- One-way door on top of the air duct inside a dust bin: opens while the fan runs, falls shut when it stops or the bin is carried.
- Datum: centre of the duct's mouth, y toward the rear, mm.
- Mouth: 49.5 x 6 in a flat seat. The seat extends 26.3 to each side, 4.5 to the rear and 14.5 to the front.
- Three pegs on the seat, 3.2 across and 2 high, at x -18, 0 and 18, 11 ahead of the mouth's centre.
- The fan gives 800 Pa in all, and the door may use about a sixth of it.
- It should swing up by 45° to let crumbs through.
- Fine dust, grit, occasional rinsing. 50,000 a year.

A sixth of 800 Pa, some 130 Pa, has to lift the door, which rules out a hinge with friction. A sheet of NBR rubber 0.5 mm thick bends instead and has no joint for grit to jam.

Taking 2.5 MPa for a soft grade, bending the free 12.5 mm up by 45° needs about 110 Pa under the mouth; its own weight adds some 10 Pa. Stiffness grows with the cube of thickness, so a 1 mm sheet would need more than the fan's whole pressure.

The sheet is 52.4 x 18.8 mm and overlaps the mouth by about 1.4 mm at the sides and rear. The front part is glued to the seat. The sheet's front edge ends 0.2 mm inside the seat's: 1.5 mm longer, it would hang 1.3 mm over, where dirt can catch and peel it. The seat's corners are rounded by 3.3 mm, so the sheet's are by 3.5 mm; at 2 mm they would stand out by some 0.4 mm. Three 3.4 mm holes drop over the pegs, so it cannot be stuck on askew. Being flat, it is simply cut on a steel-rule die.

CAD program (build123d, mm):

```python
"""Flap. One-way flap; its front part is glued on the duct's seat, where three pegs locate it. The centre of the duct's mouth lies at y = -20 here, and the seat at z = 0"""

import math
from build123d import *

DRAFT = 0.7  # on walls, ribs and bosses
FLUE_Y, FLUE_W, FLUE_L = -20, 50, 6.5  # the fan's 2 to 3 litres a second rise in it at 6 to 9 m/s
FLAP_T = 0.5
PEG_XS = (-18, 0, 18)
PEG_Y = -31


def lean(height, angle=DRAFT):
    return abs(height) * math.tan(math.radians(angle))


def panel(x0, x1, y0, y1, r=0.0):
    with BuildSketch() as sketch:
        with Locations(((x0 + x1) / 2, (y0 + y1) / 2)):
            RectangleRounded(abs(x1 - x0), abs(y1 - y0), r) if r else Rectangle(abs(x1 - x0), abs(y1 - y0))
    return sketch.sketch


def drafted(sketch, z0, z1, mode=Mode.ADD, draft=DRAFT, r=0.0):
    """Extrudes a sketch that lies at z0 to z1, narrowing on the way; r rounds its far end."""
    solid = extrude(sketch, abs(z1 - z0), taper=draft, mode=Mode.PRIVATE)
    if r:
        solid = solid.fillet(r, solid.faces().sort_by(Axis.Z)[-1].edges())
    add((solid if z1 > z0 else solid.mirror(Plane.XY)).moved(Pos(0, 0, z0)), mode=mode)


def straight(sketch, z0, z1, mode=Mode.ADD):
    drafted(sketch, z0, z1, mode, draft=0)


def pegs(places, d, z0, z1, mode=Mode.ADD, draft=DRAFT):
    """Round bosses or cored holes, d across at z0 and narrowing toward z1."""
    radii = (d / 2, d / 2 - lean(z1 - z0, draft))[::1 if z1 > z0 else -1]
    with Locations(*[(x, y, (z0 + z1) / 2) for x, y in places]):
        Cone(*radii, abs(z1 - z0), mode=mode) if draft else Cylinder(d / 2, abs(z1 - z0), mode=mode)


def holes(places, d, z0, z1, lead_in=0.0):
    """Plain holes from their mouth at z0 to z1."""
    pegs(places, d, z0, z1, Mode.SUBTRACT, draft=0)
    if lead_in:
        pegs(places, d + 2 * lead_in, z0, z0 + math.copysign(lead_in, z1 - z0), Mode.SUBTRACT, draft=45)


with BuildPart() as flap:
    straight(panel(-FLUE_W / 2 - 1.2, FLUE_W / 2 + 1.2, PEG_Y - 3.3, FLUE_Y + FLUE_L / 2 + 1.2, 3.5), 0, FLAP_T)  # edges and corners stay inside the seat's
    holes([(x, PEG_Y) for x in PEG_XS], 3.4, 0, FLAP_T)

result = flap.part
```
